A robot's wrist head swings in a fork. A reducer with its own bearing carries one side; a ball bearing supports the other, and this part holds that bearing in the fork's beam. Distances are from the middle of the fork, outward.

- Bearing: 40 × 52 × 7, between 46 and 53. Its inner ring is fixed on the head; a boss of 40 continues through it to 56.
- Beam: outer face at 49, bore 64 H7, six M4 threads on a 76 circle, in a pocket of radius 45.
- The bore may lie 0.1 off the reducer's axis. The two bearings must not be forced against each other.
- The head's screws turn at up to 42; a belt runs from 63.5 outward.
- Radial load up to 1.1 kN.
- 400 a year.

The reducer already fixes the axis, so a close fit in the beam would make the second bearing fight it. The holder's pilot is therefore 63.8 in the 64 bore. It slides onto the bearing, finds its own centre within 0.1 each way, and is then tightened. The 4.5 screw holes allow that shift.

After that friction holds it: six M4 at about 4 kN each and 0.15 give 3.6 kN against 1.1.

The 52 H7 seat is open on the inside and runs from 43.5 to 53.3, so the outer ring can slide and takes no axial load. A lip 1.7 thick with a 49 opening covers the ring and clears the 40 boss. The flange is 86 across and 6 thick; with M4 heads it ends at 59, 4.5 short of the belt.

It is turned from 6061 bar, pilot and bearing seat in one chucking, then drilled.

CAD program (CadQuery, mm):

```python
"""Bearing holder."""

import cadquery as cq

TRAY_Z = 49
J5_BEARING, J5_BEARING_Z = (40, 52, 7), 46
CLEARANCE = {2: 2.4, 3: 3.4, 4: 4.5, 5: 5.5, 6: 6.6, 8: 9, 10: 11}

HOLDER_PILOT, HOLDER_CIRCLE, HOLDER_D = 64, 76, 86
HOLDER_FLOAT = 0.2  # the holder centres itself on its bearing before its screws are tightened, so that this bearing and the reducer's don't fight

HOLDER_TOP = TRAY_Z + 6
HOLDER = [(J5_BEARING[1] / 2, 43.5), ((HOLDER_PILOT - HOLDER_FLOAT) / 2, 43.5), ((HOLDER_PILOT - HOLDER_FLOAT) / 2, TRAY_Z),
          (HOLDER_D / 2, TRAY_Z), (HOLDER_D / 2, HOLDER_TOP), (24.5, HOLDER_TOP),
          (24.5, J5_BEARING_Z + J5_BEARING[2] + 0.3), (J5_BEARING[1] / 2, J5_BEARING_Z + J5_BEARING[2] + 0.3)]


def make_bearing_holder():
    return (
        cq.Workplane("XZ")
        .polyline(HOLDER).close()
        .revolve(360, (0, 0, 0), (0, 1, 0))
        # both edges of the pilot's end, then both rims of the flange
        .faces("<Z").edges().chamfer(0.5)
        .edges(cq.selectors.RadiusNthSelector(-1)).chamfer(0.5)
        # screws, the first half a pitch from +X
        .faces(">Z").workplane(origin=(0, 0, 0))
        .polarArray(HOLDER_CIRCLE / 2, 30, 360, 6)
        .hole(CLEARANCE[4])
    )


result = make_bearing_holder()
```
